Inside a robot's elbow a 28 mm cable bundle comes out of a pipe and must be held before it fans out to the motors. Inside the pipe it twists as the joint turns, so the tie must not give way. Allow for a sideways pull of 50 N.

Take the flat pad below as datum. It has two M5 threads, 20 mm apart. The bundle leaves the pipe with its centre 48 mm to one side of the line through the threads, and leans in; at the tie it runs square to the pad, with its centre 33 mm to that side, level with their midpoint. Hold it 80 mm above the pad with an ordinary cable tie. No sharp edge may touch the cables.

The space is dry and closed. One per robot, 1,500 a year.

Two screws at the bottom and a tie 80 mm up call for a simple angle. I laser-cut it from 3 mm S355 steel and bend it once; at 1,500 a year that needs no press tool.

The leg is 36 mm wide and 92 mm high. Its outer face stands 19 mm from the screw line, so a 28 mm bundle lying against it has its centre at 33 mm. Two upright slots, 11 × 4 mm, leave a 12 mm bridge between them at 80 mm height. The tie goes round this bridge and the bundle, which therefore lies along the leg.

At the bend, 50 N × 80 mm on a section modulus of 53.4 mm³ gives 75 MPa. Across the screw holes 25 mm of width is left, with 36.8 mm³, and the stress is 109 MPa; S355 yields at 355. The tie moves about 0.8 mm: 0.5 mm as the leg bends, and 0.3 mm as the foot bends between the screws and the leg. The top corners are rounded, tumbling takes off the burrs, and zinc plating prevents rust. But the cables lean on the leg's straight top edge, 12 mm above the tie, as they fan out, and tumbling alone would leave it too sharp. So before the blank is bent, a corner-rounding cutter runs round its outline and both slots, and rounds their edges to 1 mm on the cable side. The foot's two 5.5 mm holes take the M5 screws.

CAD program (CadQuery, mm):

```python
"""Tie post. The pad is z = 0; the screw line lies at y = -2, and the bundle on the leg's -Y face, with its centre at y = -35."""

import cadquery as cq

CLEARANCE = {5: 5.5}
THICK, WIDE, LEG, TOE = 3, 36, -21, 8
SLOT = (11, 4)
CORNER, EDGE = 3, 1
HOLES = [(-10, -2), (10, -2)]
POST_HIGH = 92


def angle_bracket(high, slots):
    """A foot with two screw holes and an upright leg, whose slots (x, z, angle) leave a bridge for a cable tie."""
    t, leg, half = THICK, LEG, WIDE / 2
    bend = 2 * t
    bracket = (
        cq.Workplane("YZ", origin=(-half, 0, 0))
        .moveTo(leg + bend, 0)
        .lineTo(TOE, 0)
        .lineTo(TOE, t)
        .lineTo(leg + bend, t)
        .tangentArcPoint((leg + t, bend), relative=False)
        .lineTo(leg + t, high)
        .lineTo(leg, high)
        .lineTo(leg, bend)
        .tangentArcPoint((leg + bend, 0), relative=False)
        .close()
        .extrude(WIDE)
        .edges("(|Z and >Y) or (|Y and >Z)")
        .fillet(CORNER)
    )
    bracket = bracket.cut(cq.Workplane("XY").pushPoints(HOLES).circle(CLEARANCE[5] / 2).extrude(t))
    for x, z, angle in slots:
        bracket = bracket.cut(
            cq.Workplane("XZ", origin=(0, leg + t, 0)).center(x, z).slot2D(*SLOT, angle).extrude(t)
        )
    # all but the line where the bend begins; the rounding runs on under the foot
    return bracket.faces("<Y").edges("not <Z").fillet(EDGE)


result = angle_bracket(POST_HIGH, [(-8, POST_HIGH - 12, 90), (8, POST_HIGH - 12, 90)])
```
